When a tool module is hung on our robot's lifting cradle and pushed upright, a bar on its back must come to rest in a fixed place and be unable to rise. Two of these lugs do that; separate tabs keep the bar from going forward again.

From the axis of the cradle's cross tube (25 mm in diameter, to which the lug is welded):

- Bar: 12 mm in diameter, parallel to the tube, at rest 15 mm ahead and 28 mm above.
- Module's pivot: 20 mm ahead and 116 mm below. Tipped forward by 5°, the bar stands 12.5 mm further forward, and from there the module is lifted straight up.
- Module's back plate: 25 mm ahead of the resting bar.

If the robot runs into something at this height, the bar pushes rearward with 900 N, shared by both lugs. Wet, salt and dirt are normal, and the module is changed by hand. We build 3,000 cradles a year.

The bar moves almost level as the module tips, so the lug is a hook with a level slot that is open to the front. The slot is 13 mm high for a 12 mm bar, which leaves room for coating and dirt. Its round end stops the bar at the upright position.

The two jaws differ. The lower one runs on to 16 mm ahead of the bar's centre and guides it in. The upper one ends 4 mm past the bar's centre: enough to hold the bar down, yet 2.6 mm behind the tipped bar, so that the module lifts off. Its front slopes back, to lead a descending bar forward.

The foot is cut as a saddle over about the top third of the tube, which gives a long weld and sets the height.

At 450 N a lug, 6 mm of S355 sees only 450 / (12 × 6) = 6 MPa under the bar. The piece is a flat laser-cut blank, tumbled, and coated with the cradle.

CAD program (CadQuery, mm):

```python
"""Latch lug. x runs forward and z up, both from the robot's origin; the cross tube's axis lies at x = 246, z = 208."""

import cadquery as cq

TUBE_D = 25
CROSS_TUBE = (246, 208)
LUG_T = 6
LATCH = [(230, 226), (236, 212), (256, 212), (277, 226), (277, 241), (267, 253), (238, 253)]
BAR = (261, 236)
BAR_D = 12
SLOT_PLAY = 1
JAW_X = 265
SLOT_REACH = 60

(x, z), half = BAR, (BAR_D + SLOT_PLAY) / 2

# The XZ workplane's normal is -y, so negative depths run towards +y.
lug = cq.Workplane("XZ").polyline(LATCH).close().extrude(-LUG_T).edges("|Y").fillet(4)

# Seat on the cross tube
lug = lug.moveTo(*CROSS_TUBE).circle(TUBE_D / 2).cutBlind(-LUG_T)

# Slot for the bar, open to the front
lug = (
    lug.moveTo(x + SLOT_PLAY / 2 - 0.05 + SLOT_REACH / 2, z)
    .slot2D(SLOT_REACH + 2 * half, 2 * half)
    .cutBlind(-LUG_T)
)

# Jaw
lug = (
    lug.polyline([(JAW_X - 2, z + half), (JAW_X - 2, z), (290, z), (290, 260), (JAW_X - 7, 260), (JAW_X, z + half + 2)])
    .close()
    .cutBlind(-LUG_T)
)

result = lug
```
